Every joint of our seven-joint space arm turns on a thin bearing of 70 mm bore. Its inner ring sits on a titanium hub, and something must clamp it against the hub's shoulder. That is your part, 42 a year.

The hub carries an external thread M70 x 0.75, 3.5 mm long, starting level with the ring's face. The ring's face runs from 70 to 77.5 mm. In the tightest joint a turning cap surrounds the place, with a bore of 77 mm and a ceiling 4 mm above the ring. Nothing may touch it.

The bearing sees up to 92 Nm of tilt, and the clamping must last from -40 to +80 °C. A fitter tightens the part from the open end, with a tool that reaches straight in along the axis.

The room is a slot 3.5 mm wide and 4 mm high, so this has to be a plain threaded ring. At 76 mm outside it clears the turning cap by 0.5 mm all round, and at 3.5 mm thick it clears the ceiling by the same. It still presses on more than 2 mm of the ring's face.

A spanner can't reach the rim, so four notches, 5 mm wide and 1.2 mm deep, are milled across the outer face for a pin-type socket from the front. They leave 2.3 mm of thread under them.

I turn it from titanium tube. It then grows with the titanium hub, and the thread keeps its fit from cold to hot, where aluminium would grow away from it. Titanium galls on titanium, so the threads need a dry lubricant before assembly. A lubricated nut can shake loose, and its shape alone doesn't lock it. Once it is tight, the hub's thread is wiped clean where a notch lays it bare, and a bead of epoxy there, no higher than the nut's face, locks the two together. Tilt of 92 Nm loads the ring with at most 92 000 / (π × 36.5²) = 22 N per millimetre, which is little for this thread.

The model, in build123d:

```python
"""Ring nut. M70 x 0.75, clamps the inner ring of the output bearing"""

from build123d import *

EDGE = 0.3  # lead-in chamfer
BEARING_BORE = 70
NUT_D = 76
NUT_T = 3.5
NUT_NOTCH = 5
NUT_NOTCH_DEEP = 1.2


def outline(corners, edge=EDGE):
    """A half section in the XZ plane through corners (diameter, z), anticlockwise, its outer corners chamfered."""
    points = [Vector(d / 2, z) for d, z in corners]
    points = [p for p, q in zip(points, points[1:] + points[:1]) if (p - q).length > 1e-6]
    path = []
    for before, p, after in zip(points[-1:] + points, points, points[1:] + points[:1]):
        u, v = p - before, after - p
        square = u.normalized().cross(v.normalized()).Z > 0.99
        if edge and square and p.X > 0 and min(u.length, v.length) > 2.5 * edge:
            path += [p - u.normalized() * edge, p + v.normalized() * edge]
        else:
            path.append(p)
    with BuildSketch(Plane.XZ) as section:
        Polygon(*path, align=None)
    return section.sketch


def stepped(start, outside, inside=0, edge=EDGE):
    """The half section of a turned piece. Outside and inside are steps (diameter, up to z); one number is a plain bore."""
    def wall(steps):
        lows = [start, *(z for _, z in steps)]
        return [corner for (d, z), low in zip(steps, lows) for corner in ((d, low), (d, z))]
    inside = inside if isinstance(inside, list) else [(inside, outside[-1][1])]
    return outline(wall(outside) + wall(inside)[::-1], edge)


def spanner_notches(d, z):
    with BuildSketch(Plane.XY.offset(z)) as notches:
        with PolarLocations(d / 2, 4):
            Rectangle(d / 4, NUT_NOTCH)
    return notches.sketch


with BuildPart() as nut:
    revolve(stepped(0, [(NUT_D, NUT_T)], BEARING_BORE), Axis.Z)
    extrude(spanner_notches(NUT_D, NUT_T), amount=-NUT_NOTCH_DEEP, mode=Mode.SUBTRACT)

result = nut.part
```
